Therapists change massage heads between patients, by hand and with oily fingers. This part locks the head to the robot.

Datum is the face where the two meet; heights are upward.
- The robot's side has an outside thread M68 x 1.5 from 0 to 15. A sensor begins at 16.5.
- The head's barrel has a flange 66 mm across from 0 down to −4. Below that it is 63 mm across.

The part is slid on from below, over the barrel, and pulls the flange up against the face. It must turn freely on the barrel.

In use the skin pushes up with 80 N and can drag sideways with 40 N, 233 mm below the face, so about 9 N m tries to pry the joint open. A camera housing stands 45 mm from the axis on one side, and fingers have to get past it. Oil and alcohol are always about. 300 a year, with no tools allowed for the user.

What is needed is a union nut. I turn it from 6061 tube, thread it in the same work and anodise it against wear and alcohol.

At the bottom is an inward lip, 3 mm thick, with a 63.2 mm bore. It slides over the 63 mm barrel with 0.1 mm a side and catches the 66 mm flange by 1.4 mm all round. Prying asks about 9,300 / 32.5 = 290 N of it, which is little for that ring.

The thread is 10 mm long, between six and seven turns. Below it the bore is relieved to 68.5 mm. That gives the threading tool room to run out and lets the flange seat before the thread ends.

The outside is 73 mm, so the wall over the thread is 2.5 mm and 8.5 mm stays free toward the camera. It is knurled for oily fingers, 19 mm high, with a 2 mm chamfer at the bottom edge where the hand comes from. A finger doesn't fit into the 8.5 mm at the camera, so the hand grips the collar on its open sides and takes a new hold after each part of a turn.

CAD program (build123d, mm):

```python
"""Locking collar. Draws the barrel's lip against the coupling, so that heads are changed by hand. Its outside is knurled for oily fingers; the knurl is not drawn.
The face where head and robot meet lies at z = -55, and z runs upward."""

from build123d import *

LEAD = 0.5  # chamfer on the top outer edge
COUPLING_THREAD = 68
NUT_D, NUT_TOP, NUT_THREAD_END, NUT_END = 73, -43, -53, -62
BARREL_D = 63
BARREL_LIP = -59


def half_section(*corners):
    """The face that is revolved about Z. A corner is (diameter, z); a third size chamfers it, or rounds it if negative."""
    with BuildSketch() as sketch:
        with BuildLine():
            Polyline([(c[0] / 2, c[1]) for c in corners], close=True)
        make_face()
        for d, z, size in (c for c in corners if len(c) == 3):
            corner = sketch.vertices().sort_by_distance((d / 2, z, 0))[0]
            chamfer(corner, size) if size > 0 else fillet(corner, -size)
    return Plane.XZ * sketch.face()


relief, bore = COUPLING_THREAD + 0.5, BARREL_D + 0.2
with BuildPart() as part:
    revolve(half_section((bore, NUT_END), (NUT_D, NUT_END, 2), (NUT_D, NUT_TOP, LEAD), (COUPLING_THREAD, NUT_TOP), (COUPLING_THREAD, NUT_THREAD_END),
                         (relief, NUT_THREAD_END), (relief, BARREL_LIP), (bore, BARREL_LIP)), Axis.Z)

result = part.part
```
